- Floor under the battery in a model submarine's equipment rack.
- Datum: the gear plate's fore face, on the shaft line; x forward, y to port, z up.
- Gear plate (6 mm thick) and fore frame (3 mm thick, aft face at x = 123): slots 3.2 mm high for tabs at y = ±22 to ±32, undersides near z = -23.5.
- Above: a battery of 70 x 56 x 19.5 mm and 155 g, standing at z = -20.5 against the fore frame, y = -39 to 17. It slides out to starboard. A plug and a fuse lie to port, out to y = 37.5.
- Below: round weights, tops at z = -24.
- A tie rod's nut on the gear plate, at y = 12.9, z = -17.6, 6.4 mm across corners and 4 mm high.
- The rack's outline is a circle of 47 mm radius.
- Dry air. 1,000 a year.

There are 3.5 mm between the weights and the battery, which a flat 3 mm sheet fills with half a millimetre to spare. ABS is light, insulates and can be glued. Laser cutting needs no mould for a flat outline.

The tray is 80 mm wide. At its underside the rack's circle allows 40.7 mm to each side, so this is nearly all there is. It has no rim, so the battery slides straight out.

Two 10 mm tabs at each end carry it in the frames. The body is 122.7 mm long and leaves 0.3 mm of end play, so the frames close on their spacers and not on the tray. The battery's 1.5 N, even at mid-span, bends it with only 0.4 MPa.

The tie rod's nut dips 0.3 mm below the tray's top, so the aft edge has a notch 7 mm deep and 35 mm wide.

The part in CadQuery (millimetres):

```python
"""Battery tray. With x = 0 on the gear plate's fore face, and z = 0 on the tray's underside, 23.5 mm below the shaft line."""

import cadquery as cq

RING_X = 345  # the service joint
WEB = (18.5, 22)
DRY_X = RING_X + WEB[1]  # the aft bulkhead's dry face
SHEET_T = 3
KEEL_L = 41
KEEL_COUNTS = (4, 3)
AFT_FRAME_X = 476
BAY_L = {"motor": AFT_FRAME_X - DRY_X, "tank": KEEL_COUNTS[0] * KEEL_L, "battery": KEEL_COUNTS[1] * KEEL_L}
END_PLAY = 0.3
BATTERY_TAB = (22, 32)
BATTERY_TRAY_Y = 40


def tray(outline, ends):
    """A tray from its outline and its tabbed ends (x, way, tabs)."""
    piece = cq.Workplane("XY").placeSketch(outline).extrude(SHEET_T)
    for x, way, tabs in ends:
        centres = [(x + way * SHEET_T / 2, (y0 + y1) / 2) for y0, y1 in tabs]
        width = abs(tabs[0][1] - tabs[0][0])
        piece = piece.union(cq.Workplane("XY").pushPoints(centres).rect(SHEET_T, width).extrude(SHEET_T))
    return piece


def both_sides(tab):
    return [tab, (-tab[0], -tab[1])]


length = BAY_L["battery"]
nut_clearance = cq.Sketch().rect(14, 35).vertices().fillet(2)
outline = (
    cq.Sketch()
    .push([((END_PLAY + length) / 2, 0)])
    .rect(length - END_PLAY, 2 * BATTERY_TRAY_Y)
    .reset()
    .push([(END_PLAY, 0)])
    .face(nut_clearance, mode="s")  # clears a tie rod's nut
    .reset()
)

result = tray(outline, [(END_PLAY, -1, both_sides(BATTERY_TAB)), (length, 1, both_sides(BATTERY_TAB))])
```
